The dirty-water tank of a cleaning robot works under suction and is lifted out by hand. Datum: shelf top (z), robot's centre (x rearward, y right).

- Hold 10 L below a sensor that reads through the rear wall at y -70, z 224. The sensor's face is at x 94.
- Room: x -75 to 94, y ±146. Behind x -19 the shelf is open from y -128 to 92.
- Ports in the shelf: water and air in at x 60, y 112, 24 mm; air out at -41, -89, 28 mm. Their face seals, 28 mm inside, work 3.5 mm high.
- A float valve pushes onto a 28 mm pipe above the air outlet.
- Locating cones at -40, -52 and -40, 110: 20 mm wide at z 3.5, 5.5 at z 16.
- A loose cover with a skirt inside lies on the plane z = 266 + 0.18x.
- Handle pivots: M5, x 10, z 241, both sides.
- 16 kPa suction if a hose blocks.
- Detergent; 2,000 a year.

Both ports are in the floor, so each needs a pipe that stands above the water. Injection moulding forms those pipes, the cone sockets and a flat rim in one piece. PP resists detergent. Walls are 3 mm with 0.75 degrees of draft.

At the rim the tank is 165 × 286. Its free area of about 0.040 m², times 217 mm up to the sensor, gives 8.7 L. That misses the 10 L by 1.3; walls, draft, flutes and pipes take the rest of the room. No tank in this room reaches 10 L: even one that filled it to the edges, with upright 3 mm walls and no flutes, would have 0.045 m² free, or 9.8 L. A sump through the shelf's opening would add only about 0.1 L, as the battery's top lies 5 mm below the shelf's.

So no cure lies within the brief, and the lead engineer must choose before the mould is ordered. One way is to let the room, tank and cover grow 24 mm rearward, and to move the sensor back with them and the pivots by half as much. The frame's rear wall, the clean-water tank and the lid's plate stand there and must make way; that costs the clean tank 24 × 339 × 301 mm, or 2.4 of its 11.4 L. This tank's walls must then be 3.5 mm, which keeps the longer end walls at 0.5 × 0.016 × 182² / 3.5² = 22 MPa; 0.0464 m² times 217 mm gives 10.1 L. The other way is to accept 8.7 L: the need stays missed, and the robot stops to be emptied 1.3 L early.

The pipes rise to z 246 and 238, above the sensor.

Under suction an unbroken broad wall would bend far too much, so each has a flute 30 wide and 14 deep up its middle. It ends 13 mm below the rim, where the cover's skirt props it. The plain end walls are then the worst: 0.5 × 0.016 × 159² / 3² = 22 MPa, against about 30 for PP. That needs a test.

Four thin feet set the 3.5 mm gap. Ribs stiffen the floor.

The model, in FreeCAD, keeps to the brief's room and holds 8.7 L:

```python
"""Waste tank. Here z is measured from the floor under the robot; the shelf's top is at 264."""

import math
import FreeCAD as App
import Part
from FreeCAD import Vector

DRAFT, SLIGHT = math.tan(math.radians(0.75)), math.tan(math.radians(0.52))
ROOF = (557, 0.18)
SHELF_Z = 264
TUB_WALL = 3
SEAL_GAP = 3.5
PORT_D = 28
FLUTE = (30, 14)
FLUTE_END, FLUTE_END_R = 13, 2.5  # a flute ends so far below the rim, rounded, right under the cover's skirt, which props it
TUB_Z, TUB_RIM = SHELF_Z + SEAL_GAP, (530, ROOF[1])
WASTE_TANK, WASTE_PIPE_TOPS = [(-72, 143), (93, 143)], (510, 502)
WASTE_SPRUE = (10, 45)
WASTE_CONES = [(-40, -52), (-40, 110)]
CONE = (20, 5.5, 16)
SHUTTER_AT = (-71.5, -36)
SHUTTER_R = 61
SHUTTER_SWING = 60
WASTE_OUT = (SHUTTER_AT[0] + SHUTTER_R * math.sin(math.radians(SHUTTER_SWING / 2)), SHUTTER_AT[1] - SHUTTER_R * math.cos(math.radians(SHUTTER_SWING / 2)))
WASTE_IN = (60, 112)
HANDLE_AT = (10, 505)
BAIL_HOLE = 5.1


def height(plane, x):
    return plane[0] + plane[1] * x


TANK_SIDE_Y = round(WASTE_TANK[0][1] - DRAFT * (TUB_RIM[0] - HANDLE_AT[1]), 1)


def oblong(x0, x1, y0, y1, z, radius=0):
    """A level rectangular wire, with round corners if a radius is given."""
    if not radius:
        return Part.makePolygon([Vector(x0, y0, z), Vector(x1, y0, z), Vector(x1, y1, z), Vector(x0, y1, z), Vector(x0, y0, z)])
    centres = [(x0 + radius, y0 + radius), (x1 - radius, y0 + radius), (x1 - radius, y1 - radius), (x0 + radius, y1 - radius)]
    arcs = [Part.makeCircle(radius, Vector(x, y, z), Vector(0, 0, 1), start, start + 90)
            for (x, y), start in zip(centres, (180, 270, 0, 90))]
    edges = []
    for arc, following in zip(arcs, arcs[1:] + arcs[:1]):
        edges += [arc, Part.makeLine(arc.valueAt(arc.LastParameter), following.valueAt(following.FirstParameter))]
    return Part.Wire(edges)


def tapered(first, second):
    return Part.makeLoft([first, second], True, True)


def across(points):
    """A side view, drawn right across the robot."""
    corners = [Vector(x, -300, z) for x, z in points]
    return Part.Face(Part.makePolygon(corners + corners[:1])).extrude(Vector(0, 600, 0))


def below(plane):
    return across([(-400, -50), (400, -50), (400, height(plane, 400)), (-400, height(plane, -400))])


def flutes(plan, grow=0):
    """A flute up the middle of each broad wall, which stiffens it against the suction."""
    def section(x, way, z):
        half, face = FLUTE[0] / 2 + grow - DRAFT * (z - TUB_Z), x + way * (FLUTE[1] + grow + DRAFT * (TUB_RIM[0] - z))
        return oblong(*sorted((x - way * 20, face)), -half, half, z, 3 + grow)

    bodies = []
    for (x, _), way in zip(plan, (1, -1)):
        top = height(TUB_RIM, x) - FLUTE_END + grow
        body = tapered(section(x, way, TUB_Z - 5), section(x, way, top))
        bodies.append(body.makeFillet(FLUTE_END_R + grow, [e for e in body.Edges if e.CenterOfMass.z > top - 0.01]))
    return bodies


def plain_tub(plan, inset=0):
    """The shape of the tank without its flutes, up past its rim."""
    (x0, y), (x1, _) = plan

    def section(z):
        inward = inset + DRAFT * (TUB_RIM[0] - z)
        return oblong(x0 + inward, x1 - inward, -y + inward, y - inward, z, 20 - inward)

    return tapered(section(TUB_Z + inset), section(580))


def tub(plan, inset=0):
    body = plain_tub(plan, inset)
    for flute in flutes(plan, inset):
        body = body.cut(flute)
    return body


def rib(x0, x1, y0, y1, root, tip):
    """A thin wall that tapers from its root to its tip."""
    lean = SLIGHT * abs(tip - root)
    return tapered(oblong(x0, x1, y0, y1, root), oblong(x0 + lean, x1 - lean, y0 + lean, y1 - lean, tip))


def peg(at, d, start, end, taper):
    """An upright round from start to end, which widens by taper a side and millimetre."""
    length = end - start
    return Part.makeCone(d / 2, d / 2 + taper * length, length, Vector(at[0], at[1], start))


def standpipe(port, top, grow=0):
    return peg(port, PORT_D + 2 * grow, TUB_Z, top, -SLIGHT)


def cone(at, grow=0):
    """A locating cone on the shelf, or with grow the room or the wall round it."""
    foot, tip, high = CONE
    slope = (foot - tip) / 2 / (high - SEAL_GAP)
    return peg(at, foot + 2 * (grow + slope * SEAL_GAP), SHELF_Z, SHELF_Z + high + 0.8 * grow, -slope)


def tub_with_pipes(plan, pipes, cones, sprue, feet, ribs):
    front = plan[0][0] + 9
    part = tub(plan).common(below(TUB_RIM))
    part = part.cut(tub(plan, TUB_WALL)).removeSplitter()
    room = tub(plan, TUB_WALL / 2)
    part = part.multiFuse([wall.common(room) for wall in ribs + [cone(at, TUB_WALL + 0.7) for at in cones]]).removeSplitter()
    part = part.multiFuse([standpipe(port, top, 2.2) for port, top in pipes]).removeSplitter()
    for hollow in [standpipe(port, top) for port, top in pipes] + [cone(at, 0.3) for at in cones]:
        part = part.cut(hollow)
    stands = [rib(*foot, TUB_Z + 1, SHELF_Z) for foot in [(front - 1, front + 1, y, y + 28) for y in (-56, 28)] + feet]
    stub = peg(sprue, 6, SHELF_Z, TUB_Z + 1, DRAFT)  # the sprue's stub
    return part.multiFuse(stands + [stub]).removeSplitter()


WASTE_PIPES = list(zip((WASTE_IN, WASTE_OUT), WASTE_PIPE_TOPS))

feet = [(16, 44, y - 1, y + 1) for y in (-135, 135)]
ribs = [rib(-80, 100, y - 1, y + 1, TUB_Z + 2, TUB_Z + 17) for y in (-30, 30)]
tank = tub_with_pipes(WASTE_TANK, WASTE_PIPES, WASTE_CONES, WASTE_SPRUE, feet, ribs)
for side in (-1, 1):
    pivot = Vector(HANDLE_AT[0], side * (TANK_SIDE_Y + 1), HANDLE_AT[1])
    tank = tank.cut(Part.makeCylinder(BAIL_HOLE / 2, 7, pivot, Vector(0, -side, 0)))

result = tank
Part.show(result)
```
